On the rear end of a servo motor's shaft, 5.98 mm across and 9 mm long behind a step, this part carries a glass code disc, 25.4 x 8 x 1 mm, and behind it a ring magnet, 15 x 8 x 3 mm, with a flat in its bore. The disc's front face must lie 5 mm behind the shaft's step and run square to the axis, because an optical reader leaves it 0.4 mm on each side; the reader's inner end comes to 8 mm from the axis. During alignment the part is turned on the shaft by hand and then locked from the side, after which disc and magnet must keep their angle to each other and to the shaft at 4000 rpm. One goes into each of 1,000 motors a year.

With only 0.4 mm beside the disc, its seat must be square to the bore, so both are cut in one chucking from 6061-T6 bar. The part is then faced, and the flat is milled.

The base is 13 mm across and 5 mm long, which puts the disc at its place. Its 6.5 mm radius stays 1.5 mm clear of the reader. It also gives 3.5 mm of wall, enough for an M3 x 3 set screw that does not stand out. The screw sits at the base's mid-length and locks the hub at any angle.

A neck 7.96 mm across and 4 mm long takes the disc and then the magnet. The small play lets the disc be centred before the glue sets. The neck's last 3 mm have a flat, 3.7 mm from the axis, which sets the magnet's angle. The disc sits below the flat, on the full round.

The model, in build123d:

```python
"""Encoder hub."""

from build123d import *

lead_in = 0.3
tail_bore_d = 6
code_hub_d = 13
code_hub_l = 5
code_bore_d = 8
code_neck_d = code_bore_d - 0.04
code_neck_l = 4
code_flat = 3.7  # sets the ring magnet's angle; the code disc is glued with its index mark in line with this flat
set_screw = (3, 3)
set_screw_at = code_hub_l / 2
disc_t = 1


def chamfered(corners):
    """(diameter, z) points of a turned outline; a third number breaks that corner at 45 degrees."""
    points = []
    for k, (d, z, *size) in enumerate(corners):
        if not size:
            points.append((d, z))
            continue
        for other in (corners[k - 1], corners[(k + 1) % len(corners)]):
            way = Vector((other[0] - d) / 2, other[1] - z).normalized() * size[0]
            points.append((d + 2 * way.X, z + way.Y))
    return points


def half_section(corners):
    with BuildSketch(Plane.XZ) as section:
        Polygon(*[(d / 2, z) for d, z in chamfered(corners)], align=None)
    return section.sketch


code_hub_outside = [(tail_bore_d, code_hub_l + code_neck_l), (code_neck_d, code_hub_l + code_neck_l, lead_in), (code_neck_d, code_hub_l),
                    (code_hub_d, code_hub_l, 0.2), (code_hub_d, 0)]

with BuildPart() as hub:
    revolve(half_section(code_hub_outside + [(tail_bore_d, 0, lead_in)]), Axis.Z)
    with BuildSketch(Plane.YZ):
        with Locations((0, set_screw_at)):
            Circle(set_screw[0] / 2)
    extrude(amount=code_hub_d, mode=Mode.SUBTRACT)
    with Locations((code_flat, 0, code_hub_l + disc_t)):
        Box(code_bore_d, code_bore_d, code_neck_l, align=(Align.MIN, Align.CENTER, Align.MIN), mode=Mode.SUBTRACT)

result = hub.part
```
